We need the upright for the stand of a site concrete mixer. There are two per machine, 6,000 a year. Heights are from the ground.

Each post carries a pivot block of the drum's tilt axis at 1,005 mm. The block's shoulder rests on the post at 974. Its tenon, 45.6 mm across the machine and 32 mm along the tilt axis, hangs inside down to 900, held by M8 cross bolts at 961 and 915.

At the bottom a channel 50.6 mm wide inside wraps the post from 382 to 542. It is held by M8 cross bolts at 450 and 515, each in a 12 mm tube, 50 mm long, fixed through the post to take the bolt's pull. A 38 mm cross tube is welded to the inner face at 510.

Expect 1,300 N downward and 110 N·m about the tilt axis, in rain and wet cement.

The post has to be hollow at the top for the tenon and weldable at the cross tube, so I use S235 rectangular tube, 50 × 40 × 2 mm, sawn and drilled. Its 46 mm inside leaves the tenon 0.2 mm on each side. The top bolts therefore clamp the walls onto solid metal and need only plain 9 mm holes.

The post runs from 385 to 974, so it is 589 mm long. Lower down it is empty, and the 12 mm holes take the tubes that stop the bolts crushing it. Their outer edges have a 1.5 mm chamfer, so the weld can lie in it. The channel has only 0.3 mm of room on each side.

Bending from 110 N·m is greatest at these holes. Taken as open, they leave a section modulus of about 3,500 mm³, so the stress is 31 MPa.

CAD program (CadQuery, mm):

```python
"""Post. z = 0 is its foot, 385 mm above the ground; x runs across the machine, y along the tilt axis."""

from math import isclose
import cadquery as cq

m8_clear = 9
axis_z = 1005
post_w = 50
post_d = 40
post_wall = 2
post_r = 4
post_foot = 385
leg_bolts = (450, 515)  # heights
block_bolts = (44, 90)  # below the tilt axis
crush_d, crush_bevel = 12, 1.5  # tubes welded through the posts take the leg bolts' pull
block_r = 30
block_seat = block_r + 1

post_l = axis_z - block_seat - post_foot
post_holes = [(z - post_foot, crush_d) for z in leg_bolts] + [(axis_z - below - post_foot, m8_clear) for below in block_bolts]

bore = (
    cq.Workplane("XY")
    .rect(post_w - 2 * post_wall, post_d - 2 * post_wall)
    .extrude(post_l)
    .edges("|Z")
    .fillet(post_r - post_wall)
)
post = (
    cq.Workplane("XY")
    .rect(post_w, post_d)
    .extrude(post_l)
    .edges("|Z")
    .fillet(post_r)
    .cut(bore)
)
for z, d in post_holes:
    post = post.cut(cq.Workplane("YZ").center(0, z).circle(d / 2).extrude(post_w, both=True))
post = (
    post.faces("<X or >X")
    .edges("%CIRCLE")
    .filter(lambda e: isclose(e.radius(), crush_d / 2))
    .chamfer(crush_bevel)
)

result = post
```
